Three eddy-current probes measure the height of a floating table, and each needs a holder. The probe is an M18 x 1 barrel, 65 mm long, standing upright with its face up. Its thread runs from 7 to 50 mm below the face, and it comes with two thin nuts, 24 mm across flats.

The holder goes on the upright edge of a steel plate, 12.7 mm thick, which has two M4 threads one above the other, 14 mm apart. From the upper thread, the probe's axis is 32 mm out from the edge, and the target's underside is 51.7 mm up. The face should stand 3.7 mm below the target, and be adjustable.

Vibration of the holder would read as table motion; the control loop works well below 200 Hz. 120 a year.

What matters is stiffness over a 32 mm reach, with about 70 g of probe, nuts and shelf at the end. A bent angle in 3.04 mm S235, 26 mm wide, gives a shelf of roughly 1200 N/mm, which puts its own resonance near 650 Hz. Bending of the upright leg above its screws may lower that to about 400 Hz, still well above the loop.

The shelf's top is 18 mm above the upper thread. That is 30 mm below the probe's face, near the middle of its thread, so the nuts can shift the probe up or down. The hole is 18.5 mm, and the shelf runs 14 mm past its centre.

The other leg hangs down 39 mm along the plate's edge, with two 4.5 mm holes for the M4 screws. Two screws keep it from turning. It is laser cut, bent once and zinc plated.

The model, in FreeCAD:

```python
"""Probe bracket. Its shelf's top on z = 0, its back on y = 0."""

import math

import FreeCAD as App
import Part
from FreeCAD import Vector

MOTOR_W = 88.9
PROBE_S = 76.5
SHELF_T, SHELF_W, SHELF_Z, SHELF_SCREWS = 3.04, 26, 181, (149, 163)
UP = Vector(0, 0, 1)
FRONT = Vector(0, -1, 0)


def drill(shape, places, way, d, depth):
    """Holes in a face that looks along way; they run the other way."""
    return shape.cut([Part.makeCylinder(d / 2, depth, place, way * -1) for place in places])


def bent_angle(a, b, t, r, w):
    """Sheet bent to an L: its heel at the origin, legs a along y and b down z, w wide about x = 0."""
    def point(y, z):
        return Vector(-w / 2, y, z)

    ro = r + t
    k = 1 - math.sqrt(0.5)
    mid_o = ro * k
    mid_i = t + r * k
    profile = Part.Wire([
        Part.makeLine(point(0, -b), point(0, -ro)),
        Part.Arc(point(0, -ro), point(mid_o, -mid_o), point(ro, 0)).toShape(),
        Part.makeLine(point(ro, 0), point(a, 0)),
        Part.makeLine(point(a, 0), point(a, -t)),
        Part.makeLine(point(a, -t), point(t + r, -t)),
        Part.Arc(point(t + r, -t), point(mid_i, -mid_i), point(t, -t - r)).toShape(),
        Part.makeLine(point(t, -t - r), point(t, -b)),
        Part.makeLine(point(t, -b), point(0, -b)),
    ])
    return Part.Face(profile).extrude(Vector(w, 0, 0))


out = PROBE_S - MOTOR_W / 2
bracket = bent_angle(out + 14, SHELF_Z - SHELF_SCREWS[0] + 7, SHELF_T, SHELF_T, SHELF_W)
bracket = drill(bracket, [Vector(0, out, 0)], UP, 18.5, SHELF_T)
bracket = drill(bracket, [Vector(0, 0, z - SHELF_Z) for z in SHELF_SCREWS], FRONT, 4.5, SHELF_T)

result = bracket
Part.show(result)
```
